Between a locknut and a ball bearing on a vertical ball screw there is a gap to fill. The nut must clamp the bearing's inner ring without touching the rest of it.

The shaft is 8 mm. Measured from the bearing's face, its M8 × 1 thread begins at 3 mm, and a coupling starts at 12 mm. The nut is 4 mm thick and 13 mm across its flats. The inner ring's face is about 12.5 mm across; outside it are a shield and the standing outer ring. A fixed ring with an 18 mm bore surrounds the place up to 6.8 mm, and a spanner must still get hold of the nut.

The screw and its load hang from this joint, with up to 535 N at peak. One per machine, 200 a year.

This is a plain sleeve in compression, so I turn it from C45 bar, face it to length and blacken it.

The outside is 12 mm, just within the inner ring's face, so it can't rub on the shield. The bore is 8.1 mm and slides over the shaft. That leaves 62 mm² of section, and 535 N gives about 9 MPa on top of the nut's clamping.

The length is 6 mm. The nut then bears well beyond the start of the thread and ends at 10 mm, 2 mm before the coupling. It also stands 3.2 mm out of the fixed ring, enough for a tubular spanner pushed over the shaft. The faces must be parallel, since a tilted sleeve would bend the shaft at the bearing. A 0.3 mm chamfer breaks the outer edge at the bearing end.

The model, in CadQuery:

```python
"""Z spacer."""

import cadquery as cq

SPACER = 6


class Slim:
    """The 66 mm upright module."""
    fixed = (8, 22, 7)  # 708


def spacer_profile(s):
    inside, rim, edge = s.fixed[0] / 2 + 0.05, s.fixed[0] / 2 + 2, 0.3
    return [(inside, 0), (rim - edge, 0), (rim, edge), (rim, SPACER), (inside, SPACER)]


profile = spacer_profile(Slim)

result = cq.Workplane("XZ").polyline(profile).close().revolve(360, (0, 0, 0), (0, 1, 0))
```
